The electronics of a mobile robot sit behind an opening that wraps round the cabinet's front. Please design its cover; 150 a year.

Heights are from the opening's lower edge. The opening is 317 mm high with R20 corners. It spans the 256 mm front face and runs 86.6 mm round onto a chamfer at each side, turned back by 42.7°. The cabinet is 1.5 mm sheet, and the cover should lie flush.

It carries sensors on its inside, on M3 studs that will be welded on:
- three sonars, each with two round 11 mm transducers 20 mm apart: one in the middle of the front at 149 mm, one on each chamfer, 36.6 mm from the corner, at 275 mm
- a depth camera with a 60 × 20 mm window, centred 10 mm to the robot's right at 276 mm.

The cabinet offers an M3 thread on each chamfer, 71.6 mm from the corner, at 301 mm, in a tab that lies against the inside of its sheet. Below, welded-on tongues will hold it. It is opened for service only and wiped daily.

Service access is rare, so the cover lifts off and needs no hinge. The tongues hold it below, and one screw in each upper corner, through a 3.4 mm hole, does the rest.

One sheet of 1.5 mm DC01 with two bends of 42.7° follows all three faces. The bends also stiffen it, so no rim is needed. The thickness matches the cabinet, which makes the outside flush.

A gap of 1 mm all round takes up bending error and powder coat. The cover is therefore 315 mm high, with R19 corners inside the opening's R20.

The sonars look through pairs of 11.4 mm holes and the camera through a 60.6 × 20.6 mm slot. These leave 0.2 to 0.3 mm all round for the coat. All are cut in the flat by laser together with the outline, so their places relative to each other don't depend on later drilling.

The model, in build123d:

```python
"""Hatch. x forward, y to the robot's left, z up from the hatch's lower edge, which lies 1 above the opening's. The heights in the code count from the floor, where the opening's lower edge is at 380."""

import math
from build123d import *

HALF_L, HALF_W = 215, 220
FRONT_CUT_X, FRONT_CUT_Y = 85, 92  # front chamfers
REAR_CUT = 44  # rear chamfers
SKIN = 1.5  # sheet of all covers; every bend has an inner radius of one thickness
HEAVY = 3  # sets how far the cuts reach through the sheet
CLEAR = {2: 2.4, 3: 3.4, 4: 4.5, 5: 5.5, 6: 6.6, 8: 9}  # clearance holes, ISO 273
SONAR_STEP = 20
SMALL_SONAR_D = 11
CAMERA_U = -10
CAMERA_Z = 656
CAMERA_WINDOW = (60, 20)
HATCH_LOW, HATCH_HIGH, HATCH_EDGE, HATCH_R, HATCH_GAP = 380, 697, -24, 20, 1  # the edge from the chamfer's middle
HATCH_SCREW_U, HATCH_SCREW_Z = -9, 681
HATCH_SONAR_U, HATCH_SONAR_Z, FRONT_SONAR_Z = 26, 655, 529
Z = Vector(0, 0, 1)
REAR_RIGHT, RIGHT, FRONT_RIGHT, FRONT, FRONT_LEFT, LEFT, REAR_LEFT, REAR = range(8)
CHAMFERS = ((FRONT_RIGHT, 1), (FRONT_LEFT, -1))  # each with the way along it that leads to the front


def shifted(points, by, closed=False):
    """A polyline moved to its left, with mitred corners."""
    points = [Vector(p) for p in points]
    lefts = [Z.cross((b - a).normalized()) for a, b in zip(points, points[1:] + points[:closed])]
    pairs = zip(lefts[-1:] + lefts, lefts) if closed else zip(lefts[:1] + lefts, lefts + lefts[-1:])
    return [tuple(p + (a + b) * by / (1 + a.dot(b)))[:2] for p, (a, b) in zip(points, pairs)]


def outline(inset=0):
    """The eight corners of the plan, anticlockwise from the rear right."""
    right = [(-HALF_L, REAR_CUT - HALF_W), (REAR_CUT - HALF_L, -HALF_W), (HALF_L - FRONT_CUT_X, -HALF_W), (HALF_L, FRONT_CUT_Y - HALF_W)]
    return shifted(right + [(x, -y) for x, y in right[::-1]], inset, closed=True)


def side(k, datum=0, inset=0):
    """The outer face of side k: x along it from its middle, y the height above the floor, z outward. datum: the height of the piece's origin."""
    a, b = Vector(outline(inset)[k]), Vector(outline(inset)[(k + 1) % 8])
    return Plane((a + b) / 2 - Z * datum, b - a, (b - a).cross(Z))


def section(points, t, plane=Plane.XY):
    """The section of a bent sheet that lies to the left of a polyline."""
    ways = [Vector(b) - Vector(a) for a, b in zip(points, points[1:])]
    left = [a.cross(b).Z > 0 for a, b in zip(ways, ways[1:])]
    with BuildSketch(plane) as sketch:
        with BuildLine():
            FilletPolyline(points, radius=[2 * t if turn else t for turn in left])
            FilletPolyline(far := shifted(points, t), radius=[t if turn else 2 * t for turn in left])
            Line(points[0], far[0])
            Line(points[-1], far[-1])
        make_face()
    return sketch.sketch


def holes(plane, points, d, depth=None):
    """Holes through the sheet at the plane, or of this depth under it."""
    with BuildSketch(plane) as sketch:
        with Locations(*points):
            Circle(d / 2)
    extrude(sketch.sketch, amount=depth or 2 * HEAVY, dir=-plane.z_dir, both=not depth, mode=Mode.SUBTRACT)


CHAMFER_L = math.hypot(FRONT_CUT_X, FRONT_CUT_Y)
HATCH_SONARS = [*[(k, way * HATCH_SONAR_U, HATCH_SONAR_Z) for k, way in CHAMFERS], (FRONT, 0, FRONT_SONAR_Z)]


def sonar_holes(sonars, d, datum):
    for k, u, height in sonars:
        holes(side(k, datum), [(u + s * SONAR_STEP / 2, height) for s in (-1, 1)], d + 0.4)


def hatch_room(datum, gap):
    """The hatch's outline, square to each of its three faces."""
    high, middle = HATCH_HIGH - HATCH_LOW - 2 * gap, (HATCH_HIGH + HATCH_LOW) / 2
    with BuildPart() as room:
        for k, s in CHAMFERS:
            with BuildSketch(side(k, datum)):
                with Locations((s * (HATCH_EDGE + gap + CHAMFER_L / 2), middle)):
                    RectangleRounded(CHAMFER_L, high, HATCH_R - gap)
            extrude(amount=10, both=True)
        with BuildSketch(side(FRONT, datum)):
            with Locations((0, middle)):
                Rectangle(2 * (HALF_W - FRONT_CUT_Y), high)
        extrude(amount=10, both=True)
    return room.part


low = HATCH_LOW + HATCH_GAP
with BuildPart() as hatch:
    extrude(section(outline()[2:6], SKIN), amount=HATCH_HIGH - low, dir=Z)
    add(hatch_room(low, HATCH_GAP), mode=Mode.INTERSECT)
    sonar_holes(HATCH_SONARS, SMALL_SONAR_D, low)
    for k, s in CHAMFERS:
        holes(side(k, low), [(s * HATCH_SCREW_U, HATCH_SCREW_Z)], CLEAR[3])
    with BuildSketch(side(FRONT, low)):
        with Locations((CAMERA_U, CAMERA_Z)):
            RectangleRounded(CAMERA_WINDOW[0] + 0.6, CAMERA_WINDOW[1] + 0.6, 2)
    extrude(amount=HEAVY, both=True, mode=Mode.SUBTRACT)

result = hatch.part
```
